A field robot's front wheels hang from this beam, which is fixed in a welded tower. Take x along the beam from its middle and y fore and aft. The tower's two 8 mm side plates have their outer faces at x ±150, with windows cut to suit. A steering-head box, 152 mm square inside, slides over each end as far as x ±450, and four M12 screws clamp it from top to bottom at x ±490 and ±650, y ±50. Bearing housings of 150 mm diameter stand upright at x ±800. Each wheel, at x ±900, brings 8 kN upward and 4 kN sideways at the ground, 1 m below the beam. Five beams are built a year, for use in mud and rain.

Bending is greatest at the tower: 8 kN × 0.75 m + 4 kN × 1 m = 10 kN m. A 150 × 150 × 5 square tube in S355 has a section modulus of about 131,000 mm³, so the stress is about 75 MPa. That leaves plenty for bumps. The tube also fills the steering-head boxes, with 2 mm left for a shim.

It is sawn to 1,400 mm. Each end then stops 25 mm short of the bearing housing.

Clamping screws would pull thin walls together. The eight holes are therefore drilled 22.25 mm through both walls, to take 22 mm sleeves that are welded in and carry the clamping force. At the inner holes the moment has fallen to 7.3 kN m, so the smaller section there is stressed no higher than the tube at the tower.

CAD program (build123d, mm):

```python
"""Front axle beam."""

from functools import cache
from build123d import *

def grid(xs, ys):
    return [(x, y) for x in xs for y in ys]


def both(size):
    return (-size, size)


KINGPIN_TRACK = 1600
BEAM, BEAM_WALL, BEAM_L = 150, 5, 1400
BEAM_SCREWS = grid((-310, -150), both(50))
SLEEVE_HOLE = 22.25
BOSS_D = 70


def rod(d, start, end, points=((0, 0),), on=Plane.XY, mode=Mode.ADD):
    """Cylinders square to a plane, between two heights above it, in the open part."""
    with Locations(*[on.location * Pos(x, y, (start + end) / 2) for x, y in points]):
        Cylinder(d / 2, abs(end - start), mode=mode)


def bore(d, start, end, points=((0, 0),), on=Plane.XY):
    rod(d, start, end, points, on, Mode.SUBTRACT)


def slab(face, on, start, end, mode=Mode.ADD):
    """Extrudes a face between two heights above a plane, in the open part."""
    extrude(on.offset(min(start, end)) * face, abs(end - start), dir=on.z_dir, mode=mode)


def square_tube(side, wall):
    with BuildSketch(mode=Mode.PRIVATE) as section:
        RectangleRounded(side, side, 2 * wall)
        RectangleRounded(side - 2 * wall, side - 2 * wall, wall, mode=Mode.SUBTRACT)
    return section.sketch


BEAM_HOLES = [(side * (KINGPIN_TRACK / 2 + x), y) for side in (1, -1) for x, y in BEAM_SCREWS]


@cache
def make_axle_beam(front=False):
    """The front beam is one tube. The rear one is two halves, which the mill can notch for the boss; they are butt-welded round it, inside the tower"""
    with BuildPart() as beam:
        slab(square_tube(BEAM, BEAM_WALL), Plane.YZ, -BEAM_L / 2 if front else 0, BEAM_L / 2)
        bore(SLEEVE_HOLE, -BEAM, BEAM, BEAM_HOLES)
        if not front:
            bore(BOSS_D, -BEAM, BEAM, on=Plane.XZ)
    return beam.part


result = make_axle_beam(True)
```
